A robot arm's levelling links swing on four pins, and each pin needs a distance piece between the fixed boss and the link's bearings.

Measure from the boss face. Three of the four bosses are aluminium A356-T6, which yields at 165 MPa; the other is ductile iron. The pin's journal is Ø20, and its hole in the boss may be countersunk to Ø21. The link's eye begins 3 mm from the boss and has a Ø36 opening. Inside it, the inner ring of the first 20 × 42 × 12 ball bearing begins at 7 mm; that ring is about Ø27 outside at its face, and nothing may touch beyond it.

An M16 lock nut clamps boss, distance piece and inner rings together. The link's 2 kN goes through the bearings into the pin. Number needed: 800 a year.

The piece only passes the nut's clamping force from the inner ring to the boss, so a plain ring does the job. Its length is the 3 mm running gap plus the 4 mm by which the bearing sits inside the eye: 7 mm.

The outside is Ø26. That stays on the Ø27 inner ring, so the spacer cannot rub the seal or the outer ring, and it leaves 5 mm all round in the eye's opening. The bore is 20.1 mm and slips over the pin without locating on it.

With 0.5 mm chamfers, the end faces run from Ø21.1 to Ø25 and bear fully on the boss outside its countersink. I turn the ring from C45, as a soft spacer would settle and loosen the stack. But each end face has only 141 mm², so the nut must not get the usual M16 torque: its 80 kN or so would press with 570 MPa, and both the ring and an aluminium boss would yield. Tighten it to 40 N m above the lock nut's own drag. That clamps with about 12.5 kN, or 89 MPa on the boss. It is enough: the link's 2 kN acts midway between the two bearings, 19 mm from the boss, and tips the stack with 38 N m, while the faces would begin to open at 67 N m.

CAD program (build123d, mm):

```python
"""Link spacer."""

from math import acos, asin, atan2, cos, dist, hypot, sin
from build123d import *

LEAD_IN = 0.5
EYE_GAP = 3
EYE_SHOULDER = 4
PIN_D = 20


def spans(circles):
    """Start, end and direction of each straight run of a belt laid anticlockwise round circles (x, y, r); a negative r is a hollow."""
    out = []
    for (ax, ay, ar), (bx, by, br) in zip(circles, [*circles[1:], circles[0]]):
        way = atan2(by - ay, bx - ax) + asin((ar - br) / hypot(bx - ax, by - ay))
        out.append(((ax + ar * sin(way), ay - ar * cos(way)), (bx + br * sin(way), by - br * cos(way)), (cos(way), sin(way))))
    return out


def belt(circles):
    """The face inside such a belt."""
    runs, edges = spans(circles), []
    for (a, b, heading), (c, _, _) in zip(runs, [*runs[1:], runs[0]]):
        edges.append(Edge.make_line(a, b))
        if dist(b, c) > 1e-6:
            edges.append(Edge.make_tangent_arc(b, heading, c))
    return Face(Wire(edges))


def outline(points):
    """A face through corners (x, y) or (x, y, radius)."""
    if sum(a[0] * b[1] - a[1] * b[0] for a, b in zip(points, [*points[1:], points[0]])) < 0:
        points = points[::-1]
    circles = []
    for before, corner, after in zip([points[-1], *points], points, [*points[1:], points[0]]):
        here, r = Vector(corner[:2]), corner[2] if len(corner) > 2 else 0
        u, v = (Vector(before[:2]) - here).normalized(), (Vector(after[:2]) - here).normalized()
        centre = here + (u + v).normalized() * (r / sin(acos(u.dot(v)) / 2)) if r else here
        circles.append((centre.X, centre.Y, r if v.cross(u).Z > 0 else -r))
    return belt(circles)


def turned(profile, plane=Plane.XY, mode=Mode.ADD):
    """Revolves corners (r, z) about the plane's normal."""
    revolve(plane * (Plane.XZ * outline(profile)), Axis(plane.origin, plane.z_dir), mode=mode)


def machined(cuts):
    if cuts:
        add([tool for cut in cuts for tool in cut.tools()], mode=Mode.SUBTRACT, clean=False)


def chamfered(profile, size=LEAD_IN):
    """Breaks each square outside corner, but for those of small drilled holes."""
    out = []
    for before, corner, after in zip([profile[-1], *profile], profile, [*profile[1:], profile[0]]):
        u, v = (Vector(before) - Vector(corner)).normalized(), (Vector(after) - Vector(corner)).normalized()
        square = corner[0] > 7 and v.cross(u).Z > 0.99
        out += [(corner[0] + w.X * size, corner[1] + w.Y * size) for w in (u, v)] if square else [corner]
    return out


def stepped(outside, inside=(), start=0, nose=()):
    """Steps of (diameter, up to z), outside and in the bore; the corners (r, z) of a nose follow the last step outside."""
    def side(steps):
        return [(d / 2, z) for (d, top), (_, foot) in zip(steps, [(0, start), *steps]) for z in (foot, top)]
    return chamfered(side(outside) + list(nose) + side(inside or [(0, outside[-1][1])])[::-1])


LINK_SPACER = stepped([(26, EYE_GAP + EYE_SHOULDER)], [(PIN_D + 0.1, EYE_GAP + EYE_SHOULDER)])
profile = LINK_SPACER
cuts = ()

with BuildPart() as piece:
    turned(profile)
    machined(cuts)

result = piece.part
```
